- Joins a bought wheel to a servo's output horn on a small robot; two per robot, 40 a year.
- Datum: the horn's face, z outward along the axle, mm.
- Horn: raised pilot 9.95 across and 2 high; eight M2.5 threads 5 deep, evenly spaced on a 22 circle.
- Wheel: bore 10, four M3 clearance holes on a 33 circle. Its tyre reaches 5 inboard of its mounting face.
- Fixed screw heads, 4.5 across, stand up to z 1.9. The nearest are centred 17.1 from the axle; others, at 43.6, lie partly behind the tyre, which is 85 across.
- The wheel should run true and sit as close to the servo as these heads allow.
- Load: 17 N on the tyre; torque up to 3.3 N m, both ways.

Two bolt circles and two centring diameters share one axis, so this is a turned part. I choose 6061-T6 bar, which cuts cleanly and holds M3 threads, and drill and tap it on the mill.

The wheel's mounting face lies at z 7.5. The tyre then begins at z 2.5, at least 0.6 mm clear of the screw heads. A recess 10 mm across and 2.5 mm deep takes the horn's pilot, and a 9.9 mm spigot, 3 mm long, centres the wheel.

The first 3 mm are a neck of 28 mm. Its radius of 14 mm passes the nearest heads, which begin at 17.1 - 2.25 = 14.85 mm. Beyond them the hub widens to 40 mm for the M3 circle, with 4.5 mm of thread.

The M2.5 heads sink 3 mm into the wheel face, so the wheel sits flat over them. At 3.3 N m each of the four carries 3,300/(4 x 11) = 75 N, and each M3 50 N.

CAD program (CadQuery, mm):

```python
"""Wheel hub. Centres on the horn's pilot, and centres the rim by its spigot."""

import math
import cadquery as cq

M25_CLEAR = 2.9
M3 = 3
PCD = 22
BOSS_D = 10
BOSS_H = 2
WEB_IN = 7.5
RIM_PILOT = 10
CUP_AT = 16.5
SPOKES = 4
HUB_D, HUB_BORE, NECK_D, NECK_L, HUB_EDGE, LEAD_IN = 40, 6, 28, 3, 0.3, 0.5  # the neck clears the servo's screws
HUB_RECESS, HUB_SINK_D, HUB_SEAT = BOSS_H + 0.5, 5, 4.5
SPIGOT_D, SPIGOT_L = RIM_PILOT - 0.1, 3


def circle_of(count, turn, centre=(0, 0), d=PCD):
    angles = [math.radians(turn + k * 360 / count) for k in range(count)]
    return [(centre[0] + d / 2 * math.cos(a), centre[1] + d / 2 * math.sin(a)) for a in angles]


HORN_HOLES, WHEEL_HOLES = circle_of(4, 45), circle_of(SPOKES, 0, d=2 * CUP_AT)

r, neck, recess, spigot, top = HUB_D / 2, NECK_D / 2, BOSS_D / 2, SPIGOT_D / 2, WEB_IN + SPIGOT_L
hub = (
    cq.Workplane("XZ")
    .polyline([
        (HUB_BORE / 2, HUB_RECESS), (recess, HUB_RECESS), (recess, LEAD_IN), (recess + LEAD_IN, 0),
        (neck - HUB_EDGE, 0), (neck, HUB_EDGE), (neck, NECK_L), (r - HUB_EDGE, NECK_L), (r, NECK_L + HUB_EDGE),
        (r, WEB_IN - HUB_EDGE), (r - HUB_EDGE, WEB_IN), (spigot, WEB_IN), (spigot, top - LEAD_IN), (spigot - LEAD_IN, top),
        (HUB_BORE / 2, top),
    ])
    .close()
    .revolve(360, (0, 0, 0), (0, 1, 0))
)
hub = (
    hub.copyWorkplane(cq.Workplane("XY", origin=(0, 0, WEB_IN)))
    .pushPoints(HORN_HOLES)
    .cboreHole(M25_CLEAR, HUB_SINK_D, WEB_IN - HUB_SEAT)
)
hub = (
    hub.copyWorkplane(cq.Workplane("XY", origin=(0, 0, WEB_IN)))
    .pushPoints(WHEEL_HOLES)
    .hole(M3)  # tapped
)

result = hub
```
